Across the front of a palletizer lies a flat steel plate, 2,500 mm long, 320 mm wide and 15 mm thick, held near its ends 2,360 mm apart. An 82 kg lift motor hangs under its middle and drives shafts to both sides, so the plate must not sag more than 1 mm. Design the piece on top that stiffens it. A hollow section 140 mm high, 2,020 mm long at its base, runs along its front face and touches it. There are 560 mm of free height above the plate. Six are needed a year, indoors.

Alone, the flat plate would sag about 12 mm under the motor, because its second moment of area is only 9 cm⁴. A plate standing on edge cures that cheaply. At 10 mm thick and 160 mm high it has 341 cm⁴ by itself. The motor then causes 0.3 mm of sag and the 94 kg plate another 0.2 mm, without counting the hollow section.

The bending moment is greatest in the middle and fades toward the supports, so the height does too. It is full for 830 mm on each side, then slopes to 40 mm at the ends, 1,250 mm out. The level part ends 20 mm above the hollow section.

Laser cutting makes this outline from S235 plate in one step, with no holes or bends. The piece is welded along its base and painted with the cross member.

CAD program (build123d, mm):

```python
"""Crown."""

from functools import cache
from build123d import *

ROOF_HALF = 1250
CROWN_T = 10
CROWN_H = 160
CROWN_END_H = 40
CROWN_FLAT = 830


def outline(*points):
    Polygon(*(points if sum(a[0] * b[1] - a[1] * b[0] for a, b in zip(points, points[1:] + points[:1])) > 0 else points[::-1]), align=None)


def mirrored(*half):
    """An outline that is alike on both sides of x = 0, from its right half."""
    outline(*half, *[(-x, y) for x, y in half[::-1]])


@cache
def make_crown():
    with BuildPart() as crown:
        with BuildSketch():
            mirrored((ROOF_HALF, 0), (ROOF_HALF, CROWN_END_H), (CROWN_FLAT, CROWN_H))
        extrude(amount=CROWN_T / 2, both=True)
    return crown.part


result = make_crown()
```
